- Houses the wiring joints of a servo motor, under a separate lid.
- Datum: the centre of its underside; x runs along the motor.
- Pad below: M4 tapped holes at x ±28.5, y ±19.5 mm. A cable window of 16 x 28 mm is centred at x 30.
- Lid above: M4 screws at x ±38, y ±24 mm.
- Circuit board: 44 x 48 x 1.6 mm, centred, M3 screws at x ±18, y ±20. Pins stand 1.1 mm out below and need 3 mm of air. Parts stand 10 mm above it. The lid is hollow to 2 mm above the box's rim.
- Protective earth: a ring lug needs its own M4 screw, and the box must conduct to the pad.
- Room: 95 x 65 mm, 22 mm high.
- IP65 at both joints; coolant mist.
- Gaskets: an NBR frame at each joint, 1 mm thick and 3 mm wide, to be squeezed to 0.8 mm. The lid has the recess for the upper one, so the box's rim stays flat.
- 5,000 a year.

Earthing asks for metal, and the many bosses ask for casting, so the box is die-cast A380 with 3 mm walls, drafted 1.5 degrees outside and 2.5 inside.

The height follows from the board. A 3 mm floor, 4.5 mm bosses, the 1.6 mm board and 10 mm parts make 19.1 mm. With a 19 mm box the parts rise just past the rim into the lid's hollow and keep 1.9 mm of air. The bosses leave 3.4 mm under the clipped pins.

The underside is faced, then cut back by 0.8 mm round a land of 78.5 x 50.5 mm. The land seats metal on metal, which carries earth and fixes a gasket's squeeze outside it. All holes in the floor lie within that land, so they can go through.

Four round corner posts take the lid's M4 threads, 9.5 mm deep and blind. The earth screw has a boss of its own, 6 mm high, beside the board.

The part in CadQuery (millimetres):

```python
"""Terminal box."""

import math
import cadquery as cq

STOCK = 0.5
PITCH = {3: 0.5, 4: 0.7, 5: 0.8, 6: 1.0, 8: 1.25}  # ISO 261 coarse threads
CLEAR = {3: 3.4, 4: 4.5, 5: 5.5}  # ISO 273 clearance holes
BOX_L = 86
BOX_W = 58
BOX_H = 19
BOX_R = 5
BOX_WALL = 3
BOX_DRAFT, BOX_INNER_DRAFT, POST_R = 1.5, 2.5, 4.6
GASKET_GAP = 0.8
LAND_L, LAND_W, LAND_R = 78.5, 50.5, 1.5  # under the box, inside its gasket
LID_SCREW_X, LID_SCREW_Y, LID_THREAD, LID_DRILLED = BOX_L / 2 - BOX_R, BOX_W / 2 - BOX_R, 9.5, 11  # M4
BOX_SCREW_X, BOX_SCREW_Y = 28.5, 19.5
WINDOW_X, WINDOW_L, WINDOW_W, WINDOW_R = 30, 16, 28, 4.5
EARTH_X, EARTH_Y, EARTH_BOSS_D, EARTH_BOSS_H = -31, 10, 9, 6
BOARD_SCREW_X = 18
BOARD_SCREW_Y = 20
BOARD_BOSS_D = 6.5
BOARD_BOSS_H = 4.5


def corners(x, y):
    return [(x, y), (-x, y), (-x, -y), (x, -y)]


def lean(height, angle):
    return height * math.tan(math.radians(angle))


LID_HOLES, BOX_HOLES, BOARD_HOLES = corners(LID_SCREW_X, LID_SCREW_Y), corners(BOX_SCREW_X, BOX_SCREW_Y), corners(BOARD_SCREW_X, BOARD_SCREW_Y)


def drafted_down(sketch, top, depth, draft):
    """A prism that hangs from z = top and narrows by its draft."""
    prism = cq.Workplane("XY").placeSketch(sketch).extrude(depth, taper=draft)
    return prism.mirror("XY", (0, 0, top / 2))


def rounded(length, width, radius):
    return cq.Sketch().rect(length, width).vertices().fillet(radius).reset()


def tapped_hole(d, thread, drilled, point=140):
    """A blind tapped hole that runs down from z = 0."""
    core = (d - PITCH[d]) / 2
    return (
        cq.Workplane("XZ")
        .polyline([(0, 0), (d / 2, 0), (d / 2, -thread), (core, -thread), (core, -drilled), (0, -drilled - lean(core, 90 - point / 2))])
        .close()
        .revolve(360, (0, 0, 0), (0, 1, 0))
    )


def box_room(post):
    return (
        cq.Sketch()
        .rect(BOX_L - 2 * BOX_WALL, BOX_W - 2 * BOX_WALL)
        .push(LID_HOLES)
        .circle(post, mode="s")
        .reset()
        .clean()
        .vertices(">X or <X or >Y or <Y")
        .fillet(2.5)
        .reset()
    )


def terminal_box_casting():
    top = BOX_H + STOCK
    casting = (
        drafted_down(rounded(BOX_L, BOX_W, BOX_R), top, top + STOCK, BOX_DRAFT)
        .cut(drafted_down(box_room(POST_R), top, top - BOX_WALL, BOX_INNER_DRAFT))
        .faces("|Z")
        .faces(">Z[1]")
        .edges()
        .fillet(1)
    )
    floor = cq.Workplane("XY", origin=(0, 0, BOX_WALL))
    board_bosses = floor.pushPoints(BOARD_HOLES).circle(BOARD_BOSS_D / 2 + 0.3).extrude(BOARD_BOSS_H, taper=5)
    earth_boss = (
        cq.Workplane("XY", origin=(EARTH_X, EARTH_Y, BOX_WALL))
        .circle(EARTH_BOSS_D / 2 + 0.4)
        .extrude(EARTH_BOSS_H, taper=4)
    )
    window = drafted_down(rounded(WINDOW_L, WINDOW_W, WINDOW_R), BOX_WALL, BOX_WALL + STOCK, 5)
    return casting.union(board_bosses).union(earth_boss).cut(window.translate((WINDOW_X, 0, 0)))


box = terminal_box_casting().intersect(
    cq.Workplane("XY").box(BOX_L + 2, BOX_W + 2, BOX_H, centered=(True, True, False))
)

# the gasket's rebate
land = cq.Workplane("XY").placeSketch(rounded(LAND_L, LAND_W, LAND_R)).extrude(GASKET_GAP)
box = box.cut(cq.Workplane("XY").rect(BOX_L, BOX_W).extrude(GASKET_GAP).cut(land))

lid_hole = tapped_hole(4, LID_THREAD, LID_DRILLED)
for x, y in LID_HOLES:
    box = box.cut(lid_hole.translate((x, y, BOX_H)))

box = box.cut(
    cq.Workplane("XY")
    .pushPoints(BOX_HOLES)
    .circle(CLEAR[4] / 2)
    .pushPoints(BOARD_HOLES)
    .circle(1.5)
    .pushPoints([(EARTH_X, EARTH_Y)])
    .circle(2)
    .extrude(BOX_H)
)

result = box
```
